We need the insert that passes a rotor blade's pull into its pivot pin. The blade is glass-filled nylon and is moulded round your part. All sizes count from the pin's axis.

- Pin: 14 mm steel, square to the blade's flat root. The blade swings on it by hand and when the rotor starts.
- Blade root: 12 mm thick and 48 mm wide, with its mid-plane at half the pin's grip. Beyond 30 mm from the axis it thins and begins to twist: at 68 mm it is at most 11 mm thick, and 20 mm behind the blade's centre line its upper face is only 3.4 mm above the mid-plane.
- Outboard, a separate nylon core starts 73 mm from the axis; stay clear of it.
- Pull along the blade: 5 kN at full thrust, repeated at every flight.
- The nylon must not creep off the insert, and enough of it must remain above and below to fill the mould.
- Outdoor use, wet and dry.

Quantity: 64,000 a year.

At 64,000 a year a flat blank from a stamping die is the natural form. I choose 3 mm 7075-T6: it leaves 4.5 mm of nylon on each side in the 12 mm root. Further out the blade thins, and just under 2 mm is left above the blank's outer trailing corner (3.4 − 1.5 = 1.9 mm at 68 mm), which glass-filled nylon still fills.

The blank is 40 mm wide, which keeps at least 3 mm of nylon at each edge. Its eye is 14.2 mm, a running fit on the pin. Beside the eye, (40 − 14.2) × 3 = 77 mm² carries 5 kN at 65 MPa, and the pin bears with 5,000 / (14.2 × 3) = 117 MPa. Both are far below this alloy's yield.

Eight 4 mm holes, in two rows from 24 to 60 mm out, let the nylon grow through and key it. Sheared on both faces, these plugs see 5,000 / (16 × 12.6) = 25 MPa. The holes are wider than the sheet is thick, so the punches last.

The blank ends at 72 mm, short of the core. Its inner end is rounded to 19 mm to follow the root.

Bare 7075-T6 is not good enough outdoors: it pits where its wet eye touches the steel pin, and under a repeated pull a pit can start a crack that sheds the blade. So I have the blanks anodised 0.02 mm thick and sealed after stamping, eye included, before they are moulded in; this narrows the eye by only about 0.02 mm, and it still runs freely on the pin.

The model, in FreeCAD:

```python
"""Blade tang."""

import FreeCAD as App
import Part
from FreeCAD import Vector


def upright_edges(shape, side):
    """The upright edges of the plate at +x (side 1) or -x (side -1)."""
    return [e for e in shape.Edges
            if abs(e.CenterOfMass.z - TANG_H / 2) < 1e-6 and e.CenterOfMass.x * side > 0]


BLADE_PIN_D = 14
# sizes as stamped; anodising, 0.02 thick, then narrows the eye by about 0.02
TANG_H, TANG_R, TANG_END, BLADE_EYE, TANG_KEY_D = 3, 20, 72, BLADE_PIN_D + 0.2, 4
TANG_KEYS = [(x, y) for x in (24, 36, 48, 60) for y in (9, -9)]

tang = Part.makeBox(TANG_END + TANG_R, 2 * TANG_R, TANG_H, Vector(-TANG_R, -TANG_R, 0))
tang = tang.makeFillet(4, upright_edges(tang, 1))
tang = tang.makeFillet(19, upright_edges(tang, -1))

bores = [Part.makeCylinder(BLADE_EYE / 2, TANG_H)]
bores += [Part.makeCylinder(TANG_KEY_D / 2, TANG_H, Vector(x, y, 0)) for x, y in TANG_KEYS]

result = tang.cut(bores)
Part.show(result)
```
